- Link between a crank bearing and the rubber diaphragm of a small air pump, at about 4,000 rpm.
- Datum: the bearing's centre, which circles at 0.5 mm radius.
- Bearing: 9 mm outside, 3 mm wide; its outer ring is 6.14 mm inside. It must stay tight from 10 to 40 °C and touch nothing on its inner ring.
- Diaphragm hub: silicone, its underside 13 mm above the datum. A 2.6 mm neck hole leads to a 4 mm pocket that starts at 14.45 mm and ends at 15.4 mm. No stroke may be lost there.
- Peak load 2.8 N, push and pull.
- Goes in from above, through a 14 mm hole.
- 20,000 a year.

Peak load is tiny: in the 3 mm round neck it makes 2.8/7.1 = 0.4 MPa. Fit matters more than strength, so the rod is moulded in acetal, which is springy and tough against fatigue.

The bearing seat is 8.9 mm, held between 8.84 and 8.93 mm, so it grips by at least 0.06 mm, the bearing's own tolerance included. Warming by 20 K opens it by only about 0.02 mm. The ring is pressed against a lip with an 8.1 mm opening, which bears on the outer ring alone. The eye is 11.8 mm across and passes the 14 mm hole.

The head is a button, 4.4 mm across on a 3 mm neck. Both are larger than the rubber's pocket and neck hole, and the rubber under the head is squeezed from 1.45 to 1.2 mm. The hub therefore has no play to take up at each reversal. A flat shoulder at 13 mm supports it from below.

The part in build123d (millimetres):

```python
"""Rod."""

from build123d import *

BEARING_D = 9
BEARING_W = 3
EYE_R = 5.9
EYE_BORE = BEARING_D - 0.1
KNOB = [(0, 13), (1.5, 13), (1.5, 14.2), (2.2, 14.2), (2.2, 15), (1.8, 15.4), (0, 15.4)]  # the rod's head


def pin(radius, start, way, length, lean=0):
    """A round pin that grows by lean along its way."""
    plane = Plane(start, z_dir=way)
    return Solid.make_cone(radius, radius + lean * length, length, plane) if lean else Solid.make_cylinder(radius, length, plane)


with BuildPart() as rod:
    with BuildSketch(Plane.YZ):
        Polygon((-2, 0), (2, 0), (1.5, 10.8), (3.2, 11.8), (3.2, KNOB[0][1]), (-3.2, KNOB[0][1]), (-3.2, 11.8), (-1.5, 10.8), align=None)
    extrude(amount=1.6, both=True)
    add(pin(EYE_R, (-1.6, 0, 0), (1, 0, 0), BEARING_W + 0.9))
    with Locations(Plane.ZY.offset(1.6)):  # the bearing is pressed in against a lip
        CounterBoreHole(BEARING_D / 2 - 0.45, EYE_BORE / 2, 1.6 + BEARING_W / 2)
    with BuildSketch(Plane.YZ):
        Polygon(*KNOB, align=None)
    revolve()

result = rod.part
```
